This is the index finger's link between knuckle and middle joint in a cord-driven prosthetic hand. Dimensions start at the knuckle pin, 5 mm thick, in a palm opening 16.7 mm wide; a hood 5.5 mm above the pin stops the finger when straight. The middle joint's pin, 3 mm thick and 15.5 mm long, is 34.5 mm ahead, along a line turned 2° toward the middle finger. It carries a tongue 10.2 mm wide with 4.4 mm radius. Both joints turn 90°. A 0.8 mm cord passes 7 mm below the first pin and 4 mm below the second, through two steel mouths, 3 mm thick and 3.4 mm long under a flange 3.9 mm across and 0.8 mm thick. A spring 6.9 mm across and 6.6 mm long surrounds the knuckle pin, with a 9 mm leg forward; the middle joint's, 6.7 mm across, has one backward. A hard grip pulls the cord with 160 N. It must bear sweat; 300 are made yearly.

A cord channel closed on all sides, two spring seats and a fork in one small link suit sintered PA12, with the pin holes and steel mouths' seats reamed afterwards.

The knuckle end is a 16 mm wide barrel with a 7.1 mm slot for spring and cord, which leaves cheeks of 4.4 mm. It runs free on its pin in a 5.1 mm bore. The fork opens 10.9 mm for the 10.2 mm tongue. Its cheeks are 2.75 mm thick and grip the middle pin in 2.96 mm holes; the pin reaches (15.5 - 10.9) / 2 = 2.3 mm into each, so at 160 N they bear 160 / 2 / (3 × 2.3) = 12 MPa.

The channel is 2.4 mm wide and rises 12.5° between the two mouths, so the taut cord doesn't touch nylon. The flat back meets the palm's hood when straight, and faces sloped by 45° below both pins end the travel at 90°. The outline has a waist and a swelling before the fork.

The model, in CadQuery:

```python
"""Index first segment."""

import math
import cadquery as cq

PRESS = 0.06
LEAD_IN = 0.3
JOINT_TRAVEL = 90  # every digit joint, stop to stop
BACK, BELLY, BACK_END, BELLY_END = 5.5, 10.5, 6.5, 7.8  # from the pin, at the knuckle and at the middle joint
SHOULDER_R, BELLY_R, SEAM = 3.8, 4.5, 0.4
WIDE = (16, 15.4, 17.4, 16.4)  # widths at the knuckle, waist, swelling and fork
WAIST, SWELLING = 0.35, 0.75  # where these lie, as shares of the first segment's length
HINGE_R, HINGE_W, GAP = 4.4, 10.2, 0.35  # the middle joint's tongue
PIN_D, LONG_PIN_D = 3, 5  # in the middle joints; through the knuckles
PIN_PLAY, PIN_GRIP = 0.1, 0.04
FIRST, SPLAY = 34.5, -2  # the first segment's length, and its angle at the knuckle
COIL_WIRE = 0.7
JOINT_COIL_R, JOINT_COIL_ROOM = 3, 6.2
KNUCKLE_COIL_R, KNUCKLE_COIL_ROOM = 3.1, 7.1
LEG_L, COIL_ROOM_R = 9, 3.6
CORD_BORE = 2.4
KNUCKLE_ARM, JOINT_ARM = 7, 4  # the cord's distance from each pin, open; 11 and 6 in a pinch, when a finger pushes square to its pad
FERRULE_D, FERRULE_L, FERRULE_FLANGE = 3, 3.4, (3.9, 0.8)
FLANGE_ROOM = FERRULE_FLANGE[0] + 0.5  # the counterbore over each ferrule
LIP_R, LIP_TURN = 3, 50  # the trumpet's radius, and the degrees through which that at the flange turns
LIP_BACK = 4.5  # a ferrule's throat lies so much more than the cord's arm from the pin, which sinks its flange behind the shut stop


def evenly(rows, count):
    """Rows at even steps, on curves that pass through the given ones and never overshoot them."""
    steps = [math.hypot(b[0] - a[0], max(abs(v - u) for u, v in zip(a[1:5], b[1:5]))) for a, b in zip(rows, rows[1:])]
    rates = [[(v - u) / h for u, v in zip(a, b)] for a, b, h in zip(rows, rows[1:], steps)]
    slopes = [rates[0], *([2 * p * q / (p + q) if p * q > 0 else 0 for p, q in zip(a, b)] for a, b in zip(rates, rates[1:])), rates[-1]]
    for i in range(count):
        s, k = i * sum(steps) / (count - 1), 0
        while k < len(steps) - 1 and s > steps[k]:
            s, k = s - steps[k], k + 1
        t, h = s / steps[k], steps[k]
        yield [(1 + 2 * t) * (1 - t) ** 2 * a + t * (1 - t) ** 2 * h * p + t * t * (3 - 2 * t) * b + t * t * (t - 1) * h * q
               for a, b, p, q in zip(rows[k], rows[k + 1], slopes[k], slopes[k + 1])]


def polar(radius, angle):
    return radius * math.cos(math.radians(angle)), radius * math.sin(math.radians(angle))


def cross_bar(radius, y0, y1):
    """A cylinder on the Y axis."""
    plane = cq.Plane((0, min(y0, y1), 0), (-1, 0, 0), (0, 1, 0))
    return cq.Workplane(plane).circle(radius).extrude(abs(y1 - y0))


def finger_section(x, width, back, belly, shoulder=SHOULDER_R, under=BELLY_R):
    """Flat back, round shoulders and a rounder belly."""
    half = width / 2
    return (
        cq.Workplane("YZ", origin=(x, 0, 0))
        .moveTo(under - half, -belly)
        .lineTo(half - under, -belly)
        .tangentArcPoint((under, under))
        .lineTo(half, back - shoulder)
        .tangentArcPoint((-shoulder, shoulder))
        .lineTo(shoulder - half, back)
        .tangentArcPoint((-shoulder, -shoulder))
        .lineTo(-half, under - belly)
        .tangentArcPoint((under, -under))
        .close()
        .val()
    )


def barrel(width, more=0):
    """The round knuckle end of a first segment, or with some more all round, its room in the palm."""
    return cross_bar(BACK + more, -width / 2 - more, width / 2 + more).edges("%CIRCLE").fillet(SHOULDER_R + more)


def leg_pocket(way, coil_r, room):
    """Room for a spring's leg, ahead of the pin (1) or behind it (-1). The leg bears on its roof"""
    return (
        cq.Workplane("XY")
        .box(LEG_L + 0.8, room, 2, centered=(True, True, False))
        .translate((way * (LEG_L + 0.8) / 2, 0, coil_r + COIL_WIRE / 2 - 2))
    )


THROAT_DEPTH = polar(LIP_R, LIP_TURN)[1] - FERRULE_FLANGE[1]


def cord_run(way, arm, rise=0):
    """The frame of the cord in a ferrule's throat, ahead of the pin (1) or behind it (-1), rising by an angle toward the fingertip."""
    return cq.Location((way * (arm + LIP_BACK), 0, -arm), (0, 1, 0), -rise)


def ferrule_seat(way, arm, rise=0):
    """Where that ferrule sits, with its flange toward the joint."""
    return cord_run(way, arm, rise) * cq.Location((0, 0, 0), (0, 1, 0), -90 * way) * cq.Location((0, 0, THROAT_DEPTH))


def ferrule_room():
    """A ferrule's seat with its lead-in, and the counterbore through which it is pressed home"""
    seat, wide = (FERRULE_D - PRESS) / 2, FLANGE_ROOM / 2
    return (
        cq.Workplane("XZ")
        .polyline([(0, -FERRULE_L - 0.3), (seat, -FERRULE_L - 0.3), (seat, -0.15), (seat + 0.15, 0), (wide, 0), (wide, 7), (0, 7)])
        .close()
        .revolve(360, (0, 0, 0), (0, 1, 0))
    )


def cord_bore(run, length):
    """A straight channel, which the taut cord doesn't touch"""
    return cq.Workplane("YZ").circle(CORD_BORE / 2).extrude(length).val().moved(run)


def first_span(length):
    """From the throat of a first segment's rear ferrule to the lip at the tail of its front one: along, and up."""
    return length - KNUCKLE_ARM - JOINT_ARM - 2 * LIP_BACK - 1, KNUCKLE_ARM - JOINT_ARM


def first_rise(length):
    along, up = first_span(length)
    return math.degrees(math.atan2(up, along))


def first_ferrules(length, splay):
    """The seats at both ends of a first segment's channel."""
    return [splay * ferrule_seat(1, KNUCKLE_ARM, first_rise(length)), splay * cq.Location((length, 0, 0)) * ferrule_seat(-1, JOINT_ARM)]


def hinge_cut():
    """All that is taken off at the middle joint to leave a fork, with a cradle for the spring.
    The square face above the pin is the open stop, and the slanted one below it the shut stop."""
    half, slot = HINGE_W / 2, JOINT_COIL_ROOM / 2
    cut = (
        cq.Workplane("XZ")
        .polyline([(0, 0), polar(20, -90 - JOINT_TRAVEL / 2), (20, -20), (20, 20), (0, 20)])
        .close()
        .extrude(15, both=True)
        .union(cross_bar(COIL_ROOM_R, -slot, slot))
    )
    for side in (1, -1):
        cut = cut.union(cross_bar(HINGE_R + GAP, side * (slot - GAP), side * (half + GAP)))
        cut = cut.cut(cross_bar(HINGE_R, side * (half + GAP), side * 15))
    return cut.union(leg_pocket(-1, JOINT_COIL_R, JOINT_COIL_ROOM))


def seam_bevel(width):
    """Breaks the edge of the middle joint's seam over the back and both shoulders, down to the hinge's boss."""
    inside = cq.Solid.makeLoft(
        [finger_section(-(e + SEAM), width + 2 * e, BACK_END + e, BELLY_END, SHOULDER_R + e) for e in (-4 * SEAM, 2 * SEAM)]
    )
    return (
        cq.Workplane("XY")
        .box(4 * SEAM, 2 * width, 2 * BACK_END, centered=(True, True, False))
        .cut(inside)
        .cut(cross_bar(HINGE_R + 0.1, -width, width))
    )


def pin_hole(d, y0, y1):
    """A pin's hole from its mouth at y0, which has a lead-in, to y1."""
    way = math.copysign(1, y1 - y0)
    return (
        cq.Workplane("XY")
        .polyline([(0, y0 - 4 * way), (d / 2 + LEAD_IN, y0 - 4 * way), (d / 2 + LEAD_IN, y0), (d / 2, y0 + LEAD_IN * way),
                   (d / 2, y1), (0, y1 + 0.3 * d * way)])
        .close()
        .revolve(360, (0, 0, 0), (0, 1, 0))
    )


(root, waist, swelling, fork), length = WIDE, FIRST
splay = cq.Location((0, 0, 0), (0, 0, 1), SPLAY)
rows = [(-1, root, BACK, BELLY), (BACK, root, BACK, BELLY), (WAIST * length, waist, BACK, BELLY), (SWELLING * length, swelling, BACK_END, BELLY_END + 0.5),
        (length, fork, BACK_END, BELLY_END), (length + HINGE_R + 0.5, fork, BACK_END, BELLY_END)]
shaft = (
    cq.Workplane(cq.Solid.makeLoft([finger_section(*row) for row in evenly(rows, 12)]))
    .cut(hinge_cut().translate((length, 0, 0)))
    .cut(seam_bevel(fork).translate((length, 0, 0)))
    .cut(pin_hole(PIN_D - PIN_GRIP, fork / 2, -fork).translate((length, 0, 0)))
    .cut(cord_bore(cord_run(1, KNUCKLE_ARM, first_rise(length)), math.hypot(*first_span(length)) - 0.6))
)

knuckle_cut = (
    cq.Workplane("XZ")
    .polyline([(0, 0), (0, 10), (-5, 10), (-5, -20), polar(20, JOINT_TRAVEL / 2 - 90)])
    .close()
    .extrude(root, both=True)
)
# the slot for spring and cord
slot = (
    cq.Workplane("XZ")
    .polyline([(-1, COIL_ROOM_R + GAP), (-8, COIL_ROOM_R + GAP), (-8, -8), (6, -8), (6, -6), (0, 0)])
    .close()
    .extrude(KNUCKLE_COIL_ROOM / 2, both=True)
    .union(cross_bar(COIL_ROOM_R, -KNUCKLE_COIL_ROOM / 2, KNUCKLE_COIL_ROOM / 2))
)
segment = (
    cq.Workplane(shaft.val().moved(splay))
    .cut(knuckle_cut)
    .union(barrel(root, -0.05))
    .cut(slot)
    .cut(leg_pocket(1, KNUCKLE_COIL_R, KNUCKLE_COIL_ROOM))
)
for seat in first_ferrules(length, splay):
    segment = segment.cut(ferrule_room().val().moved(seat))
segment = segment.cut(pin_hole(LONG_PIN_D + PIN_PLAY, root / 2, -root))

result = segment
```
